On one side of a robot's forearm, this housing carries both a wrist bearing and the reducer that drives the wrist. From the forearm's mid-plane outward, the bearing (40 mm bore, inner ring 45.6 mm across) lies from 18 to 25 mm; the reducer's flexing cup, 35.6 mm across, turns inside it; and the reducer's fixed ring, 50 mm across and 6 mm thick with six 3.5 mm holes on a 44 mm circle, seats at 32, followed by a 50 mm cap. The forearm's cheek has a 53 mm bore, an outer face at 34 mm, a rounded end of only 33 mm radius, and two M4 threads 31 mm towards the elbow, 11 mm to each side; a cover leaves 28.5 mm of radius round the front. Peak torque is 11 N m. One per robot makes 1,000 a year.

A 40 mm bearing has to fit over a 35.6 mm cup that flexes as it runs. With a 36.6 mm bore for the cup, the journal's wall is only 1.7 mm, so I choose 7075-T6 for its strength. The body is turned from tube.

A 44 mm shoulder behind the journal touches only the bearing's inner ring. The 50 mm bore is 8 mm deep: 6 mm for the fixed ring and 2 mm to centre the cap. Six M3 threads hold both.

Round the front, the cheek has just 6.5 mm of metal outside the bore, too little for M4 screws. The 6 mm flange is therefore milled to 27.5 mm radius, with a lug towards the elbow for both screws. At 33 mm from the axis, 11 N m puts 167 N on each.

CAD program (build123d, mm):

```python
"""Pitch housing."""

import math
from collections import namedtuple
from build123d import *

GROUND = Location()
FLIP = Rot(0, 180, 0)
EDGE = 0.5
FIT = 0.02
THREAD = {2: 0.4, 2.5: 0.45, 3: 0.5, 4: 0.7, 5: 0.8, 6: 1, 8: 0.5, 20: 1.5, 45: 0.75}  # M8, M20 and M45 are fine threads
DOWN = (Align.CENTER, Align.CENTER, Align.MAX)
CUT = Mode.SUBTRACT
Holes = namedtuple("Holes", "places d depth kind head sink", defaults=("drill", 0, 0))
Turned = namedtuple("Turned", "start outside inside grooves", defaults=((), ()))


def polar(r, angle):
    return r * math.cos(math.radians(angle)), r * math.sin(math.radians(angle))


def spots(points, z, on=GROUND, under=False):
    return [on * Pos(x, y, z) * (FLIP if under else GROUND) for x, y in points]


def circle(pcd, count, first=0):
    return [polar(pcd / 2, first + 360 * k / count) for k in range(count)]


Reducer = namedtuple("Reducer", "od w pcd n first pd cup boss boss_h bore boss_pcd boss_n boss_hole hub hub_h shaft")
LARGE = Reducer(70, 7.5, 62, 12, 15, 50.8, 21.3, 32, 4.3, 16, 24, 8, 5.5, 20.9, 12.2, 8)  # size 20, output by eight M5
SMALL = Reducer(50, 6, 44, 6, 30, 35.6, 11, 23, 3, 11, 17, 6, 3.5, 14.6, 10, 5)  # size 14, short cup
SPLINE_HOLES = {r: circle(r.pcd, r.n, r.first) for r in (LARGE, SMALL)}
Bearing = namedtuple("Bearing", "bore od w land")
B6808 = Bearing(40, 52, 7, 45.6)
FORE_Y = 34
PITCH_SPLINE_Y, PITCH_HOUSING_D, PITCH_FLANGE_R, PITCH_FLANGE_Y, PITCH_LUG, PITCH_SCREWS = 32, 53, 27.5, 40, (38, 34), [(-31, -11), (-31, 11)]
WRIST_Y = 25
WRIST_BEARING_Y = WRIST_Y - B6808.w
PITCH_HOUSING = Turned(WRIST_BEARING_Y + 0.3, ((B6808.bore, WRIST_Y), (44, 26), (PITCH_HOUSING_D - FIT, FORE_Y), (2 * PITCH_LUG[0], PITCH_FLANGE_Y)), ((36.6, PITCH_SPLINE_Y), (SMALL.od, PITCH_FLANGE_Y)))
PITCH_HOUSING_HOLES = [Holes(spots(PITCH_SCREWS, PITCH_FLANGE_Y), 4.5, PITCH_FLANGE_Y - FORE_Y), Holes(spots(SPLINE_HOLES[SMALL], PITCH_SPLINE_Y), 3, 7.2, "tap")]


def drill(*patterns):
    """Cuts hole patterns into the piece that is being built."""
    for h in patterns:
        with Locations(*[p * Pos(0, 0, 0.2) for p in h.places]):
            Cylinder(h.d / 2, h.depth + 0.2, align=DOWN, mode=CUT)
            if h.kind == "blind tap":
                Cylinder((h.d - THREAD[h.d]) / 2, h.depth + 0.2 + 2 * THREAD[h.d], align=DOWN, mode=CUT)
            if h.sink:
                Cylinder(h.head / 2, h.sink + 0.2, align=DOWN, mode=CUT)
            elif h.head:
                Cone(h.d / 4, h.head / 2 + 0.2, h.head / 2 + 0.2 - h.d / 4, align=DOWN, mode=CUT)


def contour(start, steps, way):
    """(r, z) corners of a stepped outside (way 1) or inside (way -1), with each open edge chamfered."""
    points, z0 = [], start
    for k, (d, z1) in enumerate(steps):
        rises = [way * (d - steps[j][0]) / 2 if 0 <= j < len(steps) else d / 4 for j in (k - 1, k + 1)]
        a, b = [round(min(EDGE, rise / 3, (z1 - z0) / 3), 1) if d and rise > 0 else 0 for rise in rises]
        points += [(d / 2 - way * a, z0), (d / 2, z0 + a)] if a else [(d / 2, z0)]
        points += [(d / 2, z1 - b), (d / 2 - way * b, z1)] if b else [(d / 2, z1)]
        z0 = z1
    return points


def turn(t):
    """Adds a turned body to the piece that is being built."""
    with BuildSketch(Plane.XZ) as half:
        Polygon(*contour(t.start, t.outside, 1), *contour(t.start, t.inside or ((0, t.outside[-1][1]),), -1)[::-1], align=None)
        for d, z0, z1 in t.grooves:
            with Locations((d / 2, z0)):
                Rectangle(2, z1 - z0, align=(Align.MIN, Align.MIN), mode=CUT)
    revolve(half.sketch, Axis.Z)


def pitch_flange_outline():
    with BuildSketch() as plan:
        Circle(PITCH_FLANGE_R)
        Rectangle(PITCH_LUG[0] + 2, PITCH_LUG[1], align=(Align.MAX, Align.CENTER))
        fillet(plan.vertices().filter_by_position(Axis.X, -PITCH_FLANGE_R, -1), 10)
    return plan.sketch


with BuildPart() as housing:
    turn(PITCH_HOUSING)
    extrude(pitch_flange_outline(), amount=PITCH_FLANGE_Y + 1, dir=(0, 0, 1), mode=Mode.INTERSECT)
    drill(*PITCH_HOUSING_HOLES)

result = housing.part
```
